- Closes the bottom outlet of a drone's spray tank, leads the liquid to the pump hose, and comes off by hand so that the strainer can be cleaned.
- Datum: the outlet's lower end face, 108 mm above the ground. Its external thread, 38 x 2 mm, runs from 0 to 11 mm above, and a 46 mm flange begins 14 mm above.
- The strainer's flat seal, 30 to 38 mm in diameter and 2 mm thick, is squeezed on that end face.
- Hose fitting: G 1/4 stud with an 8 mm thread and an O-ring under its shoulder; it must leave sideways.
- Flow: 5 L/min of suction. Air must not be drawn in.
- Keep at least 80 mm above the ground.
- Pesticides, mud. 200 a year.

The hose can't leave downward with so little ground below, so the cap is a shallow cup with its port in the side. It is 48 mm across and reaches 21 mm below the datum, which leaves 87 mm to the ground.

Inside, the 38 x 2 thread ends in a 38.6 mm relief that holds the strainer's seal. The seat squeezes the seal by 0.3 mm. Below it a 30 mm chamber collects the strained liquid, over a 3.5 mm floor.

The G 1/4 port lies 10 mm below the datum. A round wall is no face for an O-ring, so a 19 mm spot face is cut 2 mm deep. That leaves 7 mm of wall for the thread.

The rim stops 1 mm short of the flange, so only the seal limits the tightening.

The cap has to come off by hand, and a wet glove slips on a smooth wall. So ten upright grooves 1.5 mm deep are cut round it with a 6 mm ball-nosed cutter, 30 degrees apart and clear of the spot face. They leave 3.2 mm of wall at the relief. The hose has to be released from its push-fit stud first, because the cap takes some six turns to come off.

It is turned from HDPE bar, and the port and the grooves are milled: no tooling for a small number, and no corrosion.

The part in CadQuery (millimetres):

```python
"""Outlet cap. z is the height above the ground: the outlet's lower end face, the datum, is at z = 108."""

import cadquery as cq

OUTLET_D = 38
OUTLET_END = 108
GASKET_T = 2
OUTLET_SEAT_Z = OUTLET_END - 0.85 * GASKET_T
OUTLET_RELIEF = (OUTLET_D + 0.6, 3)
OUTLET_CAP_D, OUTLET_CAP_Z, SUMP_D, SUMP_Z = 48, (87, 121), 30, 90.5
OUTLET_PORT_Z, OUTLET_THREAD, OUTLET_SPOT, OUTLET_FACE = 98, (13.157, 1.337), 19.05, 22  # G 1/4, with a spot face for the stud's O-ring
OUTLET_GROOVES, OUTLET_GROOVE_R, OUTLET_GROOVE_DEPTH = 10, 3, 1.5  # for a wet glove, 30 degrees apart
OUTLET_GROOVE_CENTRE = OUTLET_CAP_D / 2 + OUTLET_GROOVE_R - OUTLET_GROOVE_DEPTH

body = (
    cq.Workplane("XY", origin=(0, 0, OUTLET_CAP_Z[0]))
    .circle(OUTLET_CAP_D / 2)
    .extrude(OUTLET_CAP_Z[1] - OUTLET_CAP_Z[0])
    .faces("<Z").edges().chamfer(3)
    .faces(">Z").edges().chamfer(0.8)
)

bore = (
    cq.Workplane("XY", origin=(0, 0, SUMP_Z))
    .circle(SUMP_D / 2)
    .extrude(OUTLET_SEAT_Z - SUMP_Z)
    .faces(">Z").workplane()
    .circle(OUTLET_RELIEF[0] / 2)
    .extrude(OUTLET_RELIEF[1])
    .faces(">Z").workplane()
    .circle(OUTLET_D / 2)
    .extrude(OUTLET_CAP_Z[1] - OUTLET_SEAT_Z - OUTLET_RELIEF[1])
)

grooves = (
    cq.Workplane("XY", origin=(0, 0, OUTLET_CAP_Z[0]))
    .polarArray(OUTLET_GROOVE_CENTRE, 135, 30, OUTLET_GROOVES, fill=False)  # the port, at 90 degrees, stays clear
    .circle(OUTLET_GROOVE_R)
    .extrude(OUTLET_CAP_D)
)

port = cq.Workplane("ZX", origin=(0, 0, OUTLET_PORT_Z)).circle(OUTLET_THREAD[0] / 2).extrude(OUTLET_D)
spot_face = cq.Workplane("ZX", origin=(0, OUTLET_FACE, OUTLET_PORT_Z)).circle(OUTLET_SPOT / 2).extrude(OUTLET_D)

result = body.cut(bore).cut(grooves).cut(port).cut(spot_face)
```
